Four of these struts join a spraying aircraft's hub to its two skids, each leaning 17° from the vertical, and in a hard landing each takes 830 N upward at the skid. Along the strut from the skid's axis, a lower socket seats it at 14 mm and an upper one covers it from 389 to 419 mm, both bored 18.15 mm; 3 mm bolts cross it at 30 mm, in the plane of the lean, and at 403 mm, parallel to the skid; and a clamp grips it at 307 mm and hangs a quarter of the tank on it, with 10 L of liquid and the battery: 35 N besides the tank's own weight. It meets mud and pesticide, is often the first thing bent in a bad landing, and is needed 1,200 times a year.

Because the strut leans, the landing force bends it. If the tank's clamp gives no help, the moment at the upper socket's mouth is 830 N × 389 mm × sin 17° = 94 N·m. The sockets fix the outside at 18 mm. A 1 mm wall then has a section modulus of 215 mm³ and sees about 440 MPa.

That rules out 6061, which yields at about 240 MPa; even a 1.5 mm wall would see 320 MPa. 7075-T6 yields at about 500 MPa, so it holds, though with a thin margin that a drop test must confirm.

The length of 405 mm runs from seat to seat. Each 3.2 mm hole lies 16 mm from its end and follows its bolt's direction. At the top that puts the hole on the neutral axis of the landing's bending, where it costs least strength.

A sawn tube with two jig-drilled holes is also a cheap spare, which matters for a part that gets bent. It is anodised against the spray.

CAD program (CadQuery, mm):

```python
"""Leg. z runs up it from its lower end, which lies 14 mm from the skid's axis; x lies in the plane of the lean, y along the skid."""

import cadquery as cq

GEAR_WALL = 1
LEG_D = 18
LEG_L = 405
LEG_BOLT = 16
PIN_HOLE = 3.2
LEG_HOLES = [("YZ", LEG_BOLT, PIN_HOLE), ("XZ", LEG_L - LEG_BOLT, PIN_HOLE)]
d = LEG_D
wall = GEAR_WALL
length = LEG_L
holes = LEG_HOLES

part = cq.Workplane("XY").circle(d / 2).circle(d / 2 - wall).extrude(length)
for plane, z, size in holes:
    part = part.cut(
        cq.Workplane(plane, origin=(0, 0, z)).circle(size / 2).extrude(d, both=True)
    )

result = part
```
